- One sheet of a 6 mm high stator stack, twelve sheets a stack. It carries the flux of nine coils.
- Datum: motor axis, angles counter-clockwise from the shaft end.
- Rotor: 22.2 mm across, twelve poles, up to 3,900 rpm; 0.4 mm air gap.
- Housing: 39.8 mm bore, press fit; keyway 2.1 mm wide to R20.25 at 67°.
- Teeth centred at 27° and every 40° from there, so that the gaps between coils lie under three mounting screws.
- Coils: 1.9 mm deep on each flank, over 0.69 mm of insulation and play. A winding needle needs 2 mm between neighbouring coils.
- A jig must align the sheets while they are bonded.
- Quantity: 6 million a year.

Twelve poles at 3,900 rpm reverse the flux at 390 Hz, so the stack is made of thin electrical steel: 0.5 mm M400-50A, stamped in a progressive die.

The outside is 39.87 mm, 0.07 mm over the housing's bore, and the 23 mm bore gives the air gap. Teeth are 2 mm wide. With insulation and coil, each side reaches 3.59 mm from the tooth's middle, which leaves the needle its 2 mm at the narrow inner end. The slot mouths are 2.2 mm wide.

The yoke is at least 1.7 mm deep. Each tooth's flux splits two ways there, but not always evenly: neighbouring teeth are a third of a cycle apart, so the yoke between them carries up to 1/√3 of a tooth's peak flux. 0.58 of a tooth's width, 1.16 mm, is the least it needs. The slots' backs are flat behind each coil, which gives the coil a square seat.

One key, 2 mm wide, fits the keyway with 0.05 mm a side. Three 1.6 mm round notches take the jig. They lie behind teeth, where the yoke has metal to spare.

The part in FreeCAD (millimetres):

```python
"""Stator lamination."""

import FreeCAD as App
import Part
from FreeCAD import Vector
from math import cos, radians, sin

PATTERN_TURN = -3  # turns the pattern of mounting screws from HOOD_AT
HOOD_AT = 270
PRESS = 0.07  # on the diameter, stack in the can
MOUNT_ANGLES = [HOOD_AT + PATTERN_TURN + a for a in (-60, 0, 60, 180)]
STATOR_SEAT_D = 39.8
SLOTS = 9
PITCH = 360 / SLOTS
FIRST_TOOTH = (MOUNT_ANGLES[0] + PITCH / 2) % PITCH  # three of the threads lie over the gaps between coils
TOOTH_ANGLES = [FIRST_TOOTH + k * PITCH for k in range(SLOTS)]
SLOT_ANGLES = [a + PITCH / 2 for a in TOOTH_ANGLES]
LAMINATION_T = 0.5
STATOR_D, STATOR_BORE = STATOR_SEAT_D + PRESS, 23
TOOTH_W, SHOE_X, YOKE_X, SLOT_BACK, SLOT_MOUTH, SLOT_R = 2, 12.1, 17.7, 18.1, 2.2, 0.3
NOTCHES, NOTCH_D = 3, 1.6  # the stacking jig's keys
STACK_KEY_AT, STACK_KEY_W, STACK_KEY_X, STACK_KEY_R = TOOTH_ANGLES[1], 2, 20.2, 0.15  # runs in the can's keyway
SHIELD_WALL_R = 19.2


def polar(r, angle):
    return r * cos(radians(angle)), r * sin(radians(angle))


def turned(shape, angle):
    return shape.rotated(Vector(0, 0, 0), Vector(0, 0, 1), angle)


def upright_edges(shape):
    return [e for e in shape.Edges if e.BoundBox.ZLength > LAMINATION_T / 2]


def slot_points(inner):
    """A slot about the x axis; its mouth runs on to the inner radius."""
    flank = TOOTH_W / 2
    c, s = polar(1, PITCH / 2)
    side = [(inner, -SLOT_MOUTH / 2)]
    for x, y in (
        (SHOE_X, (SHOE_X * s - SLOT_MOUTH / 2) / c),
        (SHOE_X, flank),
        (YOKE_X, flank),
        (YOKE_X, (SLOT_BACK - YOKE_X * c) / s),
    ):
        side.append((x * c + y * s, y * c - x * s))
    return [Vector(x, y, 0) for x, y in side] + [Vector(x, -y, 0) for x, y in reversed(side)]


# Seams of the round faces lie in the notches and slot mouths
disc = turned(Part.makeCylinder(STATOR_D / 2, LAMINATION_T), FIRST_TOOTH)
bore = turned(Part.makeCylinder(STATOR_BORE / 2, LAMINATION_T), SLOT_ANGLES[0])

key = Part.makeBox(STACK_KEY_X - SHIELD_WALL_R, STACK_KEY_W, LAMINATION_T, Vector(SHIELD_WALL_R, -STACK_KEY_W / 2, 0))
key = key.makeFillet(STACK_KEY_R, [e for e in upright_edges(key) if e.CenterOfMass.x > STATOR_D / 2])

points = slot_points(STATOR_BORE / 2 - 1)
slot = Part.Face(Part.makePolygon(points + points[:1])).extrude(Vector(0, 0, LAMINATION_T))
# all corners but those of the mouth
slot = slot.makeFillet(SLOT_R, [e for e in upright_edges(slot) if abs(e.CenterOfMass.y) > SLOT_MOUTH / 2 + 0.1])

notch = Part.makeCylinder(NOTCH_D / 2, LAMINATION_T, Vector(STATOR_D / 2, 0, 0))

lamination = disc.fuse(turned(key, STACK_KEY_AT)).cut(bore)
for angle in SLOT_ANGLES:
    lamination = lamination.cut(turned(slot, angle))
for k in range(NOTCHES):
    lamination = lamination.cut(turned(notch, FIRST_TOOTH + k * 360 / NOTCHES))

result = lamination.removeSplitter()
Part.show(result)
```
